In a robot's wrist this short shaft carries drive from a mitre gear to a spur gear, at up to 1,200 rpm and 50 N m at peak, in oil. Distances run from the mitre gears' apex: the mitre gear has a 15 mm keyed bore from 20 to 44 mm, two ball bearings of 20 mm bore and 12 mm width sit at 44 to 56 and 78 to 90 mm, and the spur gear has a 19 mm keyed bore from 90 to 120 mm. The spur gear must come off for service, while the mitre gear may stay for good; 80 shafts are needed a year.

The gears and bearings set most diameters, so what is left is how everything is located and driven. I turn the shaft from 42CrMo4 and grind the seats.

A 25 mm collar fills the 22 mm between the bearings, and each inner ring bears against it. From there the steps fall outward, to 15 mm at one end and 19 at the other, so all parts go on from their own side.

Both gear seats have keyseats, and the mitre gear's is a press fit, 0.03 mm over its bore. It is the critical one: 50 N m on a 15 mm shaft is 6.7 kN at the 5 × 5 × 20 key, or about 220 MPa on its side at peak. The tight seat takes part of that, and the alloy steel gives the keyseat a margin.

The shaft ends at 119.5 mm, half a millimetre inside the spur gear. An M6 end screw can therefore clamp the gear itself through a washer.

The spur gear's seat is ground to 19 h6, so that the gear slides off once the screw is out. With a seat 0.03 mm over the bore, like the mitre gear's, it would take about 20 kN to pull, and the housing leaves a puller under 5 mm round the gear's rim. On the sliding seat the 6 × 6 × 25 key carries the whole 5.3 kN at peak, at about 110 MPa.

The model, in CadQuery:

```python
"""Cross shaft."""

import cadquery as cq

PITCH = 1  # M6
KEY_5 = (5, 20, 3)  # DIN 6885 A; width, length and depth in the shaft
KEY_6 = (6, 25, 3.5)
HUB_FIT = 0.03
RING_FIT = 0.012  # a bearing's rings are this tight: k5 or m5 on the shaft, M6 in the housing
HAND_MITRE_BORE, HAND_MITRE_FRONT, HAND_MITRE_BACK = 15, 20, 44  # front, back: the bore's ends from the apex
FORK_FLOOR = 90
FORK_GEAR_Z, FORK_GEAR_BORE = (106, 120), 19  # this gear's seat is ground to h6, so that it slides off for service

EDGE = 0.5  # chamfer on each edge that stands out
START, END = HAND_MITRE_FRONT + 1, FORK_GEAR_Z[1] - 0.5
COLLAR_Z = (HAND_MITRE_BACK + 12, FORK_FLOOR - 12)

hub_r = (HAND_MITRE_BORE + HUB_FIT) / 2
ring_r = (20 + RING_FIT) / 2
collar_r = 25 / 2
fork_r = FORK_GEAR_BORE / 2

# The half section (r, z), revolved about z
profile = [
    (0, START),
    (hub_r - EDGE, START),
    (hub_r, START + EDGE),
    (hub_r, HAND_MITRE_BACK),
    (ring_r - EDGE, HAND_MITRE_BACK),
    (ring_r, HAND_MITRE_BACK + EDGE),
    (ring_r, COLLAR_Z[0]),
    (collar_r - EDGE, COLLAR_Z[0]),
    (collar_r, COLLAR_Z[0] + EDGE),
    (collar_r, COLLAR_Z[1] - EDGE),
    (collar_r - EDGE, COLLAR_Z[1]),
    (ring_r, COLLAR_Z[1]),
    (ring_r, FORK_FLOOR - EDGE),
    (ring_r - EDGE, FORK_FLOOR),
    (fork_r, FORK_FLOOR),
    (fork_r, END - EDGE),
    (fork_r - EDGE, END),
    (0, END),
]
piece = cq.Workplane("XZ").polyline(profile).close().revolve(360, (0, 0), (0, 1))

# End screw: M6, 15 deep, over its pilot hole
piece = piece.faces(">Z").workplane(origin=(0, 0, END)).hole(6 - PITCH, 15 + 3 * PITCH)
piece = piece.faces(">Z").workplane(origin=(0, 0, END)).hole(6, 15)


def keyseat(shaft, key, z):
    w, length, seat = key
    return (
        cq.Workplane("YZ", origin=(shaft / 2 - seat, 0, z))
        .slot2D(length, w, 90)
        .extrude(seat + 0.1)
    )


CROSS_KEYS = [(HAND_MITRE_BORE, KEY_5, HAND_MITRE_BACK - 11), (FORK_GEAR_BORE, KEY_6, FORK_FLOOR + 14)]
for k in CROSS_KEYS:
    piece = piece.cut(keyseat(*k))

result = piece
```
